A feeding arm replays a taught scoop, so its bowl must always sit in the same place. Design the piece at the end of the beam that holds it.

Datum: bowl axis x = y = 0, table z = 0. The beam's end face lies at y +62.5. It is 35 wide, z 5.6 to 38, with a socket 31.8 wide, z 7.8 to 36.4, top corners R6.4, and a 3.4 mm hole from below at y +76.5.

The bowl is 90 mm across its foot and 130 at the rim, 38 higher. Under it a ring 70 mm across reaches 4.6 mm down, with a 0.6 mm bead whose crest lies 3 mm below the bowl's underside. The bowl must hold against the spoon and lift out by hand.

This piece also props the beam: about 70 N when someone leans on it. It stands on rubber feet 10 mm across and 8 high. Quantity: 20 a year.

The bowl needs centring, a light catch and a firm stand. A low conical ring does the first: its seat is 91 mm across, 0.5 mm clear of the foot all round, and its wall follows the bowl's flare.

The catch is three straight bars in the floor, 1.2 mm wide, 2.4 high and about 36 long. Their inner faces touch the 70 mm ring, so each bends 0.6 mm as the bead passes. The strain is 12 x 1.2 x 0.6 / 36² = 0.7%, which PLA takes. The floor between them is open.

Three feet sit on small ears, one near the beam and two at x ±36 on the far side, so the piece stands without rocking and props the beam.

It prints flat in PLA. The spigot is therefore a channel, open at the top, which needs no support. It is 28 mm long with 0.2 mm play, and has a bar inside for one thread-forming screw.

CAD program (OpenSCAD, mm):

```openscad
// Bowl locator. The bowl's middle lies on the z axis.

$fn = 96;
ROUND_FN = 192;  // the bowl and its ring
eps = 0.01;

LEAD_IN = 0.5;
PILOT_29 = 2.3;
WALL = 1.6;
BEAM_W = 35;
BEAM_TOP = 38;
BEAM_R = 8;
SEAM_Y = -147.5;
// sockets and spigots
BORE_Z = 7.8;
SPIGOT_L = 28;
SPIGOT_PLAY = 0.2;
KEEL_W = 7;
KEEL_H = 8.5;
EXTENSION_L = 70;
SHOULDER_T = 2;
BOWL_Y = -280;
BOWL_FOOT = 90;
BOWL_RIM = 130;
BOWL_H = 38;
BEAD_D = 70;
RING_WALL = 2;
RING_H = 8;
RING_FLOOR = 2.4;
RING_HOLE = 80;
RING_EDGE = 0.8;
// the neck, and bars that snap over the bead
NECK_H = 10;
CATCH_T = 1.2;
CATCHES = 3;
RING_Z = BORE_Z + SPIGOT_PLAY;
PAD_EAR = 12;
PAD_H = 4;
PADS = [[0, 50], [-36, -36], [36, -36]];

LOCATOR_Y = SEAM_Y - EXTENSION_L;

shoulder = LOCATOR_Y - BOWL_Y;
seat = BOWL_FOOT / 2 + 0.5;
floor_z = RING_Z + RING_FLOOR;
flare = (BOWL_RIM - BOWL_FOOT) / 2 / BOWL_H;

// Stands a profile up at y, with x to the right and z up; it faces -y.
module across(y) {
    translate([0, y, 0]) rotate([90, 0, 0]) children();
}

// The beam's section, smaller by less at the sides and the top.
module beam_outline(less, bottom) {
    width = BEAM_W - 2 * less;
    hull() {
        translate([-width / 2, bottom])
            square([width, BEAM_TOP - BEAM_R - bottom]);
        for (side = [-1, 1])
            translate([side * (BEAM_W / 2 - BEAM_R), BEAM_TOP - BEAM_R])
                circle(BEAM_R - less);
    }
}

module bore_outline(less) {
    beam_outline(WALL + less, BORE_Z + less);
}

// The bar inside a spigot that takes its screw; the spigot's shoulder lies at y.
module keel(y) {
    start = y + SPIGOT_L / 2 - KEEL_W / 2;
    end = y + SPIGOT_L / 2 + KEEL_W / 2;
    rotate([90, 0, 90])
        linear_extrude(KEEL_W, center = true)
            polygon([
                [start - KEEL_H, RING_Z],
                [end, RING_Z],
                [end, RING_Z + KEEL_H],
                [start, RING_Z + KEEL_H]
            ]);
}

// The ring around the bowl's foot, still solid, with its top edge rounded.
module ring() {
    foot = seat + RING_WALL - flare * RING_FLOOR;
    edge_z = RING_H - RING_EDGE;
    edge_x = foot + flare * edge_z - RING_EDGE * sqrt(1 + flare * flare);
    translate([0, 0, RING_Z])
        rotate_extrude($fn = ROUND_FN)
            hull() {
                polygon([[0, 0], [foot, 0], [0, RING_H]]);
                translate([edge_x, edge_z]) circle(RING_EDGE, $fn = 48);
            }
}

// the spigot is a channel, open at the top
module spigot() {
    half = BEAM_W / 2 - 2 * WALL - SPIGOT_PLAY;
    gap = BEAM_W / 2 - BEAM_R;
    eaves = BEAM_TOP - BEAM_R;
    end = shoulder + SPIGOT_L;
    difference() {
        hull() {
            across(end - LEAD_IN)
                linear_extrude(SPIGOT_L - LEAD_IN + eps)
                    bore_outline(SPIGOT_PLAY);
            across(end)
                linear_extrude(SPIGOT_L)
                    offset(delta = -LEAD_IN) bore_outline(SPIGOT_PLAY);
        }
        across(end + 1)
            linear_extrude(SPIGOT_L + 2)
                polygon([
                    [-half, floor_z],
                    [half, floor_z],
                    [half, eaves],
                    [gap, eaves + half - gap],
                    [gap, BEAM_TOP],
                    [-gap, BEAM_TOP],
                    [-gap, eaves + half - gap],
                    [-half, eaves]
                ]);
    }
}

// The hole in the ring's floor, less the bars of the catches.
module ring_hole() {
    difference() {
        circle(RING_HOLE / 2, $fn = ROUND_FN);
        for (i = [0 : CATCHES - 1])
            rotate(-90 + i * 360 / CATCHES)
                translate([(BEAD_D + CATCH_T) / 2, 0])
                    square([CATCH_T, RING_HOLE], center = true);
    }
}

module locator() {
    neck_l = shoulder - RING_HOLE / 2 + BEAM_R;
    difference() {
        union() {
            ring();
            for (p = PADS)
                translate([p[0], p[1], RING_Z]) cylinder(h = PAD_H, r = PAD_EAR / 2);
            translate([-BEAM_W / 2, shoulder - neck_l, RING_Z])
                cube([BEAM_W, neck_l, NECK_H]);
            across(shoulder)
                linear_extrude(SHOULDER_T) beam_outline(0, RING_Z);
            spigot();
            keel(shoulder);
        }
        translate([0, 0, floor_z])
            cylinder(h = BOWL_H, r1 = seat, r2 = seat + flare * BOWL_H, $fn = ROUND_FN);
        translate([0, 0, RING_Z - eps])
            linear_extrude(RING_FLOOR + 2 * eps) ring_hole();
        translate([0, shoulder + SPIGOT_L / 2, RING_Z - eps])
            cylinder(h = KEEL_H + 2 * eps, r = PILOT_29 / 2);
    }
}

locator();
```
